- Receives the motor's drive and passes it to a hollow shaft in a robot joint.
- Motor pinion: module 1.25, 20 degrees. The customer places the motor to suit this wheel.
- Shaft seat: 53.03 mm diameter, 11.5 mm long, starting at a shoulder. Take that shoulder as the datum. A 4 × 4 × 8 mm key lies in the seat.
- Two crank ends, 11 mm across and 48 mm from the axis, reach 1 mm past the datum and must not be touched. Their gears end 0.5 mm before it.
- Host room: 155 mm diameter.
- 549 rpm; 9.6 N m from the motor, 36 N m momentary, reversing.
- Must not work loose. 5,000 a year, in grease.

The crank ends lie inside the wheel's diameter, so the teeth have to stand back from them. A hub 64 mm across and 4 mm long bears on the shaft's shoulder and puts the toothed rim 3 mm behind the cranks.

With 78 teeth the wheel is 100 mm over the tips, well inside the host's room. At 36 N m the tooth force is 36/0.049 = 735 N, which bends the root at about 735/(6 × 1.25 × 0.43) = 230 MPa, so 6 mm of width is enough.

A 53 mm bore makes a 0.03 mm shrink fit, which stops the wheel working loose in reversals; the keyway backs it up. A 1.5 mm fillet joins hub and rim.

The blank is forged 16MnCr5, turned, broached, hobbed on its bore and carburised. Bore and hub face are ground last, true to the teeth.

CAD program (CadQuery, mm):

```python
"""Input wheel."""

from math import acos, cos, hypot, pi, radians, sin, tan
import cadquery as cq

EDGE = 0.5  # lead-in on seats, bores and hole mouths
WHEEL_MODULE, WHEEL_TEETH = 1.25, 78  # meshes with the host motor's pinion
PRESSURE_ANGLE, BACKLASH = 20, 0.045  # off each wheel's teeth as hobbed; hardening takes part of it back
CENTRE_HUB_D = 53
WHEEL_W, WHEEL_HUB_D, WHEEL_HUB_W, WHEEL_FILLET = 6, 64, 4, 1.5  # the hub bears on the shaft's shoulder, and keeps the toothed rim clear of the cranks
WHEEL_L = WHEEL_HUB_W + WHEEL_W
KEY_W = 4
KEY_WAY_DEPTH = 1.8


def polar(radius, angle):
    return radius * cos(radians(angle)), radius * sin(radians(angle))


def chamfered(corners):
    """Points (r, z) of a half section whose corners are (diameter, z) or (diameter, z, chamfer)."""
    points = []
    for k, (d, z, *edge) in enumerate(corners):
        if not edge:
            points.append((d / 2, z))
            continue
        for other in (corners[k - 1], corners[(k + 1) % len(corners)]):
            dr, dz = (other[0] - d) / 2, other[1] - z
            points.append((d / 2 + edge[0] * dr / hypot(dr, dz), z + edge[0] * dz / hypot(dr, dz)))
    return points


def tip_diameter(module, teeth):
    return module * (teeth + 2)


def involute_teeth(sketch, module, teeth, tip_d, shift=0, backlash=BACKLASH):
    """Draw on the sketch the outline of a wheel with round roots and a tooth on +x."""
    alpha, pitch_r = radians(PRESSURE_ANGLE), module * teeth / 2
    root_r = pitch_r + (shift - 1.25) * module
    foot_r = max(root_r + module / 4, pitch_r * cos(alpha))

    def half_tooth(r):
        lean = acos(pitch_r * cos(alpha) / r)
        thickness = module * (pi / 2 + 2 * shift * tan(alpha)) - backlash
        return (thickness / 2 / pitch_r + tan(alpha) - alpha - tan(lean) + lean) * 180 / pi

    middle_r, tip_r, step = (foot_r + tip_d / 2) / 2, tip_d / 2, 360 / teeth
    foot, middle, tip = (half_tooth(r) for r in (foot_r, middle_r, tip_r))
    sketch = sketch.moveTo(*polar(foot_r, -foot))
    for k in range(teeth):
        a = k * step
        sketch = (
            sketch
            .threePointArc(polar(middle_r, a - middle), polar(tip_r, a - tip))
            .threePointArc(polar(tip_r, a), polar(tip_r, a + tip))
            .threePointArc(polar(middle_r, a + middle), polar(foot_r, a + foot))
            .threePointArc(polar(root_r, a + step / 2), polar(foot_r, a + step - foot))
        )
    return sketch.close()


def tooth_gaps(module, teeth, z, width):
    blank = cq.Workplane("XY", origin=(0, 0, z)).circle(tip_diameter(module, teeth))
    return involute_teeth(blank, module, teeth, tip_diameter(module, teeth) + module / 4).extrude(width)


tip_d = tip_diameter(WHEEL_MODULE, WHEEL_TEETH)
hub_corner = cq.selectors.BoxSelector(
    (-WHEEL_HUB_D / 2 - 1, -WHEEL_HUB_D / 2 - 1, WHEEL_HUB_W - 0.1),
    (WHEEL_HUB_D / 2 + 1, WHEEL_HUB_D / 2 + 1, WHEEL_HUB_W + 0.1),
    boundingbox=True,
)
wheel = (
    cq.Workplane("XZ")
    .polyline(chamfered([
        (CENTRE_HUB_D, 0, EDGE), (WHEEL_HUB_D, 0, EDGE), (WHEEL_HUB_D, WHEEL_HUB_W), (tip_d, WHEEL_HUB_W, EDGE),
        (tip_d, WHEEL_L, EDGE), (CENTRE_HUB_D, WHEEL_L, EDGE),
    ]))
    .close()
    .revolve(360, (0, 0, 0), (0, 1, 0))
    .edges(hub_corner)
    .fillet(WHEEL_FILLET)
    .cut(tooth_gaps(WHEEL_MODULE, WHEEL_TEETH, WHEEL_HUB_W, WHEEL_W))
    .cut(cq.Workplane("XY").box(CENTRE_HUB_D / 2 + KEY_WAY_DEPTH, KEY_W, WHEEL_L, centered=(False, True, False)))
)

result = wheel
```
